Needed: 100 a year of the socket that holds a moving head on its display tube. The head is lifted out for repair and must return to the same height and direction. Heights count from the tube's upper end.

- Tube: 30 mm outside, 26 inside, with 5.5 mm holes front and rear at −20.
- Neck post: a plain shank of 11.97 mm, from 8 to 44, with a 15 mm collar resting at 44.
- A 3 mm cross pin, 20 mm long, passes through the post at 41, pointing left and right.
- The post has a groove 5 mm wide, 9.6 mm across, centred at 34.
- Soft neck material surrounds the piece up to 28. Its hole is 22.4 mm wide from 5 upward.
- The head's drive can twist the post with 2.4 N m. Weight and a push bend it with 3 N m at the collar.

The post needs a close bore in line with the tube, so the plug is turned from aluminium bar and its bore reamed to 12 H7. Engagement is 36 mm, three diameters. Below the tube's end the bore opens to 13 mm.

A nose of 22 mm fits through the neck and leaves a wall of 5 mm. A slot across its top, 3.05 wide and 5 deep, takes the cross pin. The play lets the head turn about 0.14° each way. The pin also fits the other way round, but a head facing backward is easily noticed. At 2.4 N m each end of the pin presses with about 150 N. The slot's floor is 0.5 mm below the pin, so that the collar alone sets the height.

One M4 thread at 34 faces the rear, above the soft neck, for a set screw into the groove. An M5 cross hole at −20 takes the tube's screws.

The part in build123d (millimetres):

```python
"""Top plug."""

from build123d import *

BACK = (0, 1, 0)
CUT = Mode.SUBTRACT


def peg(d, at, way, length):
    return Solid.make_cylinder(d / 2, length, Plane(at, z_dir=way))


def outline(points, radius=0):
    face = Face(Wire.make_polygon([(*p, 0) for p in points]))
    return face.fillet_2d(radius, face.vertices()) if radius else face


def across(points, x0, x1, radius=0):
    """A prism along x on an outline of (y, z) points."""
    return Solid.extrude(Plane.YZ.offset(x0) * outline(points, radius), (x1 - x0, 0, 0))


def mirrored(points):
    return [*points, *((-a, b) for a, b in reversed(points) if a)]


def turned(profile):
    """A solid of revolution about z from (diameter, z) points."""
    return Solid.revolve(Face(Wire.make_polygon([(d / 2, 0, z) for d, z in profile])), 360, Axis.Z)


POLE_D = 30
POLE_WALL = 2
POLE_TOP = -92
SPIGOT_D, SPIGOT_L, PLUG_SCREW_AT = POLE_D - 2 * POLE_WALL - 0.2, 36, 20
HEAD_SEAT, HEAD_BORE, PLUG_NOSE_D = -48, 12, 22
CROSS_SLOT = (3.05, 5)
LOCK_Z = HEAD_SEAT - 10
PLUG_TOP = HEAD_SEAT - POLE_TOP
TOP_PLUG = [(13, -SPIGOT_L), (SPIGOT_D - 2, -SPIGOT_L), (SPIGOT_D, 1 - SPIGOT_L), (SPIGOT_D, 0), (POLE_D, 0), (POLE_D, 4), (PLUG_NOSE_D, 4), (PLUG_NOSE_D, PLUG_TOP - 0.5), (PLUG_NOSE_D - 1, PLUG_TOP),
            (HEAD_BORE + 0.8, PLUG_TOP), (HEAD_BORE, PLUG_TOP - 0.4), (HEAD_BORE, 0.3), (13, 0)]

half, deep = CROSS_SLOT[0] / 2, CROSS_SLOT[1]
with BuildPart() as p:
    add(turned(TOP_PLUG))
    add([peg(5, (0, -20, -PLUG_SCREW_AT), BACK, 40), peg(4, (0, 0, LOCK_Z - POLE_TOP), BACK, 20)], mode=CUT)
    add(across(mirrored([(half, PLUG_TOP - deep), (half, PLUG_TOP - 0.4), (half + 0.4, PLUG_TOP)]), -20, 20), mode=CUT)

result = p.part
```
